A toy astronaut's left arm, with cuff and closed glove, is parted lengthwise through the shoulder's axis, and this is the forward half; a child turns the arm by hand and it must hold its pose. Measured along the shoulder's axis from the body's outer face, the body offers a 14.5 mm bore that opens at its seam during assembly and a flat bearing face 3.6 mm inside, with a 12 × 1.5 mm O-ring to work between arm and bore; the rear half brings two 2 mm screws, at 7.1 mm out and 2.4 mm down from the axis, and at 18.4 mm out and 38.6 mm down. A pull of 70 N may act on the glove's end, 47 mm from the axis, and 100,000 are needed yearly.

The pull decides the root. Half of a peg, 14.3 mm across, turns in the bore, and a 17.6 mm flange catches behind the bearing face. At the ring's groove both halves together measure 12.2 mm outside and 8 mm inside, with a section modulus of 145 mm³: 70 × 47 / 145 = 23 MPa, plus 1 MPa of tension. ABS yields near 40.

The groove leaves the O-ring 1.15 mm of height, a squeeze of 23%, which gives the friction.

The half is injection moulded with 1.5 mm walls and drawn away from the parting plane, so groove and flange are no undercuts. The 8 mm bore keeps the peg from being a solid lump.

Two 4 mm posts take the screws. They stand 1.2 mm past the parting plane and locate the rear half. The palm is hollow.

CAD program (CadQuery, mm):

```python
"""Left arm front."""

import math
import cadquery as cq

DRAFT = math.tan(math.radians(0.7))  # on walls along the draw
PLAY = 0.1  # round spigots and trapped pieces
SMALL = dict(pilot=1.6, post=4.0, spigot=1.2)
LEAD_IN = 0.3
ARM_WALL = 1.5
ARM = [(-2.5, -0.2, -4, 10.9), (3.6, 1.5, 15, 10.1), (8.2, 5.1, 37, 9), (11.3, 9.6, 56, 8.4), (12.7, 14.8, 73, 7.8), (12.9, 22, 86, 7.4)]  # u, v, heading, radius
BAND = [(8.2, 5.1, 37, 9.5), (9.9, 7.2, 46, 9.6), (11.3, 9.6, 56, 8.9)]
WRIST, WRIST_HEADING = (12.5, 19.5), 84
CUFF_R, CUFF_L, CUFF_BASE_R = 11.3, 5.5, 9.4
GLOVE_R, GLOVE_AT = 13.3, 14.3  # the glove's middle, from the wrist
PALM, PALM_R = (2.7, 30), 8.5
ARM_SCREWS = [(7.1, 2.4), (18.4, 38.6)]
PEG_D = 14.3
PEG_L = 3.8
PEG_FLANGE = (17.6, 1.8)
PEG_BORE = 8
RING_U = -1.8
RING_GROOVE = (12.2, 2)


def along(angle):
    return cq.Vector(math.cos(math.radians(angle)), math.sin(math.radians(angle)), 0)


def post(tip, length):
    """A screw post from its tip down to its root."""
    r = SMALL["post"] / 2
    return cq.Solid.makeCone(r, r + DRAFT * length, length, cq.Vector(*tip), cq.Vector(0, 0, -1))


def pilot(tip, depth):
    """The hole that a thread-forming screw cuts its thread in."""
    r = SMALL["pilot"] / 2
    return (
        cq.Workplane("XZ", origin=tip)
        .polyline([(0, 0.5), (r + LEAD_IN, 0.5), (r + LEAD_IN, 0), (r, -LEAD_IN), (r - 0.8 * DRAFT * depth, -depth), (0, -depth)])
        .close()
        .revolve(360, (0, 0, 0), (0, 1, 0))
    )


def limb(rows, inset=0.0):
    """A smooth limb through round sections (u, v, heading, radius)."""
    sections = [
        cq.Workplane(cq.Plane((u, v, 0), (0, 0, 1), along(heading))).circle(r - inset).val()
        for u, v, heading, r in rows
    ]
    path = cq.Edge.makeSpline([cq.Vector(u, v, 0) for u, v, _, _ in rows])
    return cq.Workplane(obj=cq.Solid.sweep_multi(sections, path))


def glove(inset):
    base = CUFF_BASE_R - inset
    if inset:
        cuff = [(0, inset), (base + 0.3, inset + 0.2), (base, CUFF_L)]
    else:
        cuff = [(0, -0.4), (6, -0.4), (CUFF_R + 0.3, -0.1), (base, CUFF_L)]
    section = cq.Sketch().polygon([*cuff, (base - 1, GLOVE_AT), (0, GLOVE_AT), cuff[0]])
    if not inset:
        section = section.vertices(">X").fillet(0.8)
    wrist = cq.Vector(*WRIST, 0)
    hand = (
        cq.Workplane(cq.Plane(wrist, (0, 0, 1), along(WRIST_HEADING + 90)))
        .placeSketch(section)
        .revolve(360, (0, 0, 0), (0, 1, 0))
    )
    middle = wrist + along(WRIST_HEADING) * GLOVE_AT
    ball = cq.Workplane(cq.Plane(middle, along(160), (0, 0, -1))).sphere(GLOVE_R - inset)
    return hand.union(ball)


def below(z=0.0):
    return cq.Workplane(origin=(15, 15, -30)).box(130, 130, 30 + z, centered=(True, True, False))


def arm_body(inset=0.0):
    """Upper arm, band, cuff and glove, from 2 behind the parting; the root is a shallow cone, for draft."""
    start = PLAY + inset
    root = (
        cq.Workplane("ZX")
        .polyline([(0, start), (3, start), (60, start + 2), (60, 50), (0, 50)])
        .close()
        .revolve(360, (0, 0, 0), (0, 1, 0))
    )
    arm = limb(ARM, inset).intersect(below(2)).intersect(root)
    if not inset:
        arm = arm.union(limb(BAND).intersect(below(2)))
    arm = arm.union(glove(inset).intersect(below(2)))
    r = PALM_R + inset
    palm = cq.Solid.makeCone(r, r + 2 * DRAFT * 20, 20, cq.Vector(*PALM, 3), cq.Vector(0, 0, -1))
    return arm.cut(palm)  # the hollow palm reaches into the wrist


def make_peg():
    neck, groove, (flange_d, flange_t) = PEG_D / 2, RING_GROOVE[0] / 2, PEG_FLANGE
    a, b = RING_U - RING_GROOVE[1] / 2, RING_U + RING_GROOVE[1] / 2
    end = -PEG_L - flange_t
    section = (
        cq.Sketch()
        .polygon([
            (0, end), (flange_d / 2, end + 0.12), (flange_d / 2, -PEG_L - 0.04), (neck, -PEG_L), (neck, a),
            (groove, a), (groove, b), (neck, b), (neck, 1), (0, 1), (0, end),
        ])
        .vertices(cq.selectors.NearestToPointSelector((flange_d / 2, end + 0.12, 0)))
        .fillet(0.3)
        .reset()
        .vertices(cq.selectors.BoxSelector((groove - 0.1, a - 0.1, -1), (groove + 0.1, b + 0.1, 1)))
        .fillet(0.5)
    )
    return cq.Workplane("ZX").placeSketch(section).revolve(360, (0, 0, 0), (0, 1, 0))


def make_left_arm_front():
    joints = [(u, v, SMALL["spigot"]) for u, v in ARM_SCREWS]
    room = arm_body(ARM_WALL)
    for at in joints:
        room = room.cut(post(at, 16))
    half = (
        arm_body()
        .union(make_peg())
        .intersect(below())
        .cut(room)
        .cut(cq.Solid.makeCylinder(PEG_BORE / 2, 10.5, cq.Vector(-8, 0, 0), cq.Vector(1, 0, 0)))
    )
    for at in joints:
        half = half.union(post(at, 3))
    for at in joints:
        half = half.cut(pilot(at, 8))
    return half


result = make_left_arm_front()
```
